Two jaws of a stone grapple swing on pivot pins held between two side plates under a slewing ring. Design the side plate (600 a year).
- Datum: midway between the pivots, at their height.
- Pivots at x = ±85, each in a welded collar with a 57 mm spigot through the plate.
- It is welded under a horizontal top plate whose underside is at z = 130.
- The inner faces of the two sides are 250 mm apart.
- Ring bolts hang from the top plate at x = ±86.5, 150 mm from the centre plane. They have 25 mm sleeves, hang down 23 mm and need a spanner from below.
- Welded inside: ribs at x = ±112 to ±124, from z = 70 to 130, and a cross rib at x = 0, from z = -55 to 25.
- Design load at each pivot, both at once: 49 kN, from straight down with the jaws shut to about 60° outward with them open.
- Wet, dirty, shock loaded.

The ring bolts set the shape. Their sleeves reach in to 137 mm from the centre plane, and a 20 mm plate stands at 125 to 145 mm, so a full-width plate would run into them. A window from x = -108 to 108, down to z = 42, clears them and leaves two legs, each welded to the top plate over 100 mm.

The plate is profile-cut from 20 mm S355. Each leg is 66 mm wide at its narrowest. There 49 kN gives 37 MPa in tension. The pivot lies 51 mm inside the leg's centre, which would add about 170 MPa if the leg took that bending alone. The sum stays below two thirds of yield.

Below the window a bridge 140 mm deep joins the pivots, so their outward pulls meet in it. It has two 72 x 26 mm slots. The collar holes are 57.6 mm, which leaves the collars some play for lining up before welding.

CAD program (FreeCAD, mm):

```python
"""Body side, drawn lying flat: the brief's z is y here, and z runs through the plate's thickness."""

import math
import FreeCAD as App
import Part
from FreeCAD import Vector

PLATE = 20  # thickness
MAIN_SPIGOT = 57
SPIGOT_PLAY = 0.6
PIVOT_X = 85
TOP_Z = 130
SIDE_EDGE = [(104, -98, 30), (184, 92, 60), (208, TOP_Z)]
SIDE_WINDOW = [(108, TOP_Z), (108, 68, 30), (40, 42, 100)]
SIDE_SLOT_AT, SIDE_SLOT_L, SIDE_SLOT_W = (47, -69), 72, 26


def outline(*corners):
    """A face through corners (x, y), or (x, y, radius) where the corner is rounded."""
    points, ends, edges = [Vector(c[0], c[1], 0) for c in corners], [], []
    for k, corner in enumerate(corners):
        here = points[k]
        if len(corner) == 2:
            ends.append((here, None, here))
            continue
        back, ahead = (points[k - 1] - here).normalize(), (points[(k + 1) % len(points)] - here).normalize()
        half = back.getAngle(ahead) / 2
        leg, rise = corner[2] / math.tan(half), corner[2] / math.sin(half) - corner[2]
        ends.append((here + back * leg, here + (back + ahead).normalize() * rise, here + ahead * leg))
    for k, (start, middle, end) in enumerate(ends):
        if (start - ends[k - 1][2]).Length > 1e-4:
            edges.append(Part.LineSegment(ends[k - 1][2], start).toShape())
        if middle is not None:
            edges.append(Part.Arc(start, middle, end).toShape())
    return Part.Face(Part.Wire(edges))


def mirrored(corners):
    return [(-c[0], *c[1:]) for c in reversed(corners)]


def slot(centre, length, width):
    """A face with round ends, lying along x; length is overall."""
    x, y = centre
    r = width / 2
    straight = length / 2 - r
    a, b = Vector(x - straight, y - r, 0), Vector(x + straight, y - r, 0)
    c, d = Vector(x + straight, y + r, 0), Vector(x - straight, y + r, 0)
    return Part.Face(Part.Wire([
        Part.LineSegment(a, b).toShape(),
        Part.Arc(b, Vector(x + length / 2, y, 0), c).toShape(),
        Part.LineSegment(c, d).toShape(),
        Part.Arc(d, Vector(x - length / 2, y, 0), a).toShape(),
    ]))


def collar_holes(centres, spigot):
    return [Part.makeCylinder((spigot + SPIGOT_PLAY) / 2, PLATE, Vector(x, y, 0)) for x, y in centres]


PIVOTS_AT = [(-PIVOT_X, 0), (PIVOT_X, 0)]

half = [*SIDE_EDGE, *SIDE_WINDOW]
side = outline(*half, *mirrored(half)).extrude(Vector(0, 0, PLATE))
for centre in [SIDE_SLOT_AT, *mirrored([SIDE_SLOT_AT])]:
    side = side.cut(slot(centre, SIDE_SLOT_L, SIDE_SLOT_W).extrude(Vector(0, 0, PLATE)))
for hole in collar_holes(PIVOTS_AT, MAIN_SPIGOT):
    side = side.cut(hole)

result = side
Part.show(result)
```
